Each joint of a robot arm has a wheel with two or three arms on its motor shaft. When power fails, this pin rises and catches an arm. Heights are from the top face of the pin's guide bush.

1. The hardened bush has a 5 mm bore and reaches from 0 down to −12. Below it, a 5.2 mm hole runs to −22 and holds a spring of 4.4 mm outside diameter that pushes up with about 1 N.
2. The arms are 2 mm thick and sweep from 4 to 6. Their tips pass 2.2 to 3.7 mm from the pin's axis, depending on the joint.
3. The stroke is 3 mm. Lowered, the pin leaves the arms free; raised, it catches their full thickness and can't be pushed back by them.
4. It passes a 5 mm hole in a board and stops, raised, against a solenoid's face at 13.6. A 2 mm rod pushes it down from there.
5. The housing wall is 7 mm from the axis.
6. In a fault, an arm strikes with 1000 N at height 5.
7. 9,000 a year.

The pin must catch arms that pass up to 3.7 mm from its axis, yet slide in a 5 mm bush, so it gets a collar. At 12 mm diameter this overlaps the farthest tips by 2.3 mm and clears the wall by 1.

The collar is 2.5 mm thick. Lowered, it lies from 0.5 to 3, 1 mm under the arms; raised, from 3.5 to 6, it covers them. Its edge stays square, because a chamfer would let an arm press the pin down.

Above it, a 3.4 mm neck clears the nearest tips by 0.5 mm. Below, the 15 mm shank fills the whole bush at both ends of the stroke.

The fault blow bends the 4.94 mm shank with 1000 × 5 = 5000 N mm, or about 420 MPa. O1 tool steel, turned and hardened to 54 HRC, bears that and resists wear. The shank is ground after hardening so that 1 N still lifts it.

The model, in CadQuery:

```python
"""Brake pin."""

import cadquery as cq

LEAD = 0.4  # lead-in chamfer
SLIP = 0.06
PIN_D, PIN_COLLAR, PIN_COLLAR_H, PIN_NECK, PIN_FREE, PIN_SHANK, STROKE = 5, 12, 2.5, 3.4, 0.5, 15, 3  # brake pin
BOARD_T = 1.6
BOARD_POST = 12
PIN_TOP = BOARD_POST + BOARD_T - STROKE  # the neck stops under the solenoid

shank, neck, top = (PIN_D - SLIP) / 2, PIN_NECK / 2, PIN_FREE + PIN_COLLAR_H

pin = (
    cq.Workplane("XZ")
    .moveTo(0, -PIN_SHANK)
    .lineTo(shank - LEAD, -PIN_SHANK)
    .lineTo(shank, -PIN_SHANK + LEAD)
    .lineTo(shank, PIN_FREE - 0.5)
    .tangentArcPoint((0.5, 0.5))
    .lineTo(PIN_COLLAR / 2, PIN_FREE)
    .lineTo(PIN_COLLAR / 2, top)  # the collar's edge stays square, so that an arm can't push it back
    .lineTo(neck + 0.5, top)
    .tangentArcPoint((-0.5, 0.5))
    .lineTo(neck, PIN_TOP - LEAD)
    .lineTo(neck - LEAD, PIN_TOP)
    .lineTo(0, PIN_TOP)
    .close()
    .revolve(360, (0, 0, 0), (0, 1, 0))
)

result = pin
```
